A track beam is welded to the outside of a mower's upright chassis wall and needs bracing from above.

- Datum: the inner corner where the wall (vertical) meets the beam's flat top (horizontal, 166 mm wide). A fillet weld runs along that corner.
- The beam is a stiff box from 16 mm outward; only its 4 mm top sheet bridges the gap.
- The wheel load acts 91 mm from the wall. The share of one brace is 2,650 N at 3 g.
- A rubber track runs overhead from 16 mm outward, 95 mm above the beam. Its guide horns come down to 63 mm above the beam between 61 and 121 mm from the wall.
- Stones and mud must not lodge easily.
- Yearly need: 1,200.

The moment at the wall is 2,650 N × 91 mm = 241 N m. A three-cornered plate standing on edge takes it in its stiff direction. It is 6 mm S235, laser cut, since it has no bends.

It stands 85 mm high on the wall and reaches 100 mm out along the beam, past the line of the load. The inner corner is cut off by 6 mm so that it clears the fillet weld. That leaves 79 × 6 mm at the wall, which carries 39 MPa.

The outer edge falls steeply and then runs out in a low toe. Where the horns pass, 61 mm out, the plate is only about 24 mm high, well under their 63 mm. Where the track begins, 16 mm out, the plate is 76 mm high and stays 19 mm below it.

The part in build123d (millimetres):

```python
"""Gusset."""

from build123d import *

GUSSET_H = 85
GUSSET_L = 100
PLATE_T = 6


def outline(*corners):
    """A face through corners (x, y) or (x, y, radius)."""
    face = Face(Wire.make_polygon([c[:2] for c in corners]))
    for x, y, r in (c for c in corners if len(c) > 2):
        face = face.fillet_2d(r, [face.vertices().sort_by_distance((x, y, 0))[0]])
    return face if face.normal_at().Z > 0 else -face


with BuildPart() as gusset:
    extrude(outline((6, 0), (GUSSET_L, 0), (GUSSET_L, 6), (GUSSET_L - 26, 9), (8, GUSSET_H), (0, GUSSET_H), (0, 6)), PLATE_T)

result = gusset.part
```
